Each of a slide's two piston rods has to drive the end plate without steering it, because the rod and the table never run quite parallel. Allow a few tenths of a millimetre sideways.

The end plate is 13 thick and has a slot 13 wide, open at the bottom and round at the top about the rod's axis. From the front, a pocket 20 wide and 5.5 deep surrounds the slot, and nothing may stand out of it. Behind the plate, 2.5 mm is free before the body, which has a 21 mm opening there.

The rod is 10 in diameter, with an M5 thread 16 deep in its flat end. It pushes with 220 N, and a stop can pull up to 0.6 kN. The plate is lowered over the finished joint. Make 8,000 a year, for air with oil mist.

A spool does this with one turned piece: its neck sits in the slot and its two flanges carry push and pull. Stainless 303 turns well and, once passivated, needs no coating on its rubbing faces.

The plate's web is 13 − 5.5 = 7.5 mm thick and the neck is 7.7 mm long, which gives 0.2 mm of end play. At 12 mm diameter the neck can move 0.5 mm to each side in the slot. The 16 mm flanges overlap the slot's edges by 1.5 mm. Under 220 N the bearing pressure is about 220 / 44 = 5 MPa.

The rear flange is 1.8 mm thick, inside the 2.5 mm gap. An M5 screw clamps the spool to the rod, its head sunk in a recess 9 mm wide and 5 mm deep. The neck wall there is 1.5 mm, and 0.6 kN gives 12 MPa in it. A 2 mm deep socket centres the rod.

CAD program (FreeCAD, mm):

```python
"""Floating bushing. A spool with play in the end plate's fork, so that the rod only pushes and pulls."""

import FreeCAD as App
import Part
from FreeCAD import Vector

LEAD_IN, END_CHAMFER = 0.3, 0.5
CLEARANCE = {3: 3.4, 5: 5.5, 6: 6.6}
PLATE_T = 13
POCKET_DEPTH = 5.5
ROD_D = 10
BUSHING_D, BUSHING_HEAD = 16, 3.5
BUSHING_L, BUSHING_NECK_D, BUSHING_PILOT, BUSHING_PLAY = 13, 12, 2, 0.2
BUSHING_SCREW = 5
BUSHING_SCREW_HEAD_D = 9
BUSHING_SCREW_DEPTH = 5
NECK_L = PLATE_T - POCKET_DEPTH + BUSHING_PLAY
UP = Vector(0, 0, 1)
DOWN = Vector(0, 0, -1)


def through(d, length, lead=LEAD_IN):
    return [(d + 2 * lead, 0), (d, lead), (d, length)]


def counterbored(screw, length, head_d, head_depth):
    return [*through(head_d, head_depth), (CLEARANCE[screw], head_depth), (CLEARANCE[screw], length)]


def half_section(rows):
    """The closed outline of a round piece from rows of (diameter, z)."""
    points = [Vector(d / 2, 0, z) for d, z in rows]
    return Part.Face(Part.makePolygon(points + points[:1]))


def solid_section(rows):
    """The same, closed along the axis."""
    return half_section([(0, rows[0][1]), *rows, (0, rows[-1][1])])


def groove(piece, at, width, root_d):
    """Cuts a square groove round the piece."""
    start, end = at - width / 2, at + width / 2
    section = half_section([(root_d, start), (2 * root_d, start), (2 * root_d, end), (root_d, end)])
    return piece.cut(section.revolve(Vector(0, 0, 0), UP, 360))


def hole_cutter(rows):
    return solid_section([(d, -depth) for d, depth in rows]).revolve(Vector(0, 0, 0), UP, 360)


def holes(piece, rows, facing, mouths):
    """Cuts one hole shape into the piece, at each mouth on a face that looks toward facing."""
    cutter = hole_cutter(rows)
    for mouth in mouths:
        placement = App.Placement(mouth, App.Rotation(UP, facing))
        piece = piece.cut(cutter.transformed(placement.toMatrix()))
    return piece


bushing = Part.makeCylinder(BUSHING_D / 2, BUSHING_L)
bushing = bushing.makeChamfer(END_CHAMFER, [e for e in bushing.Edges if isinstance(e.Curve, Part.Circle)])
bushing = groove(bushing, BUSHING_HEAD + NECK_L / 2, NECK_L, BUSHING_NECK_D)
bushing = holes(
    bushing,
    counterbored(BUSHING_SCREW, BUSHING_L, BUSHING_SCREW_HEAD_D, BUSHING_SCREW_DEPTH),
    DOWN,
    [Vector(0, 0, 0)],
)
bushing = holes(bushing, through(ROD_D, BUSHING_PILOT), UP, [Vector(0, 0, BUSHING_L)])

result = bushing
Part.show(result)
```
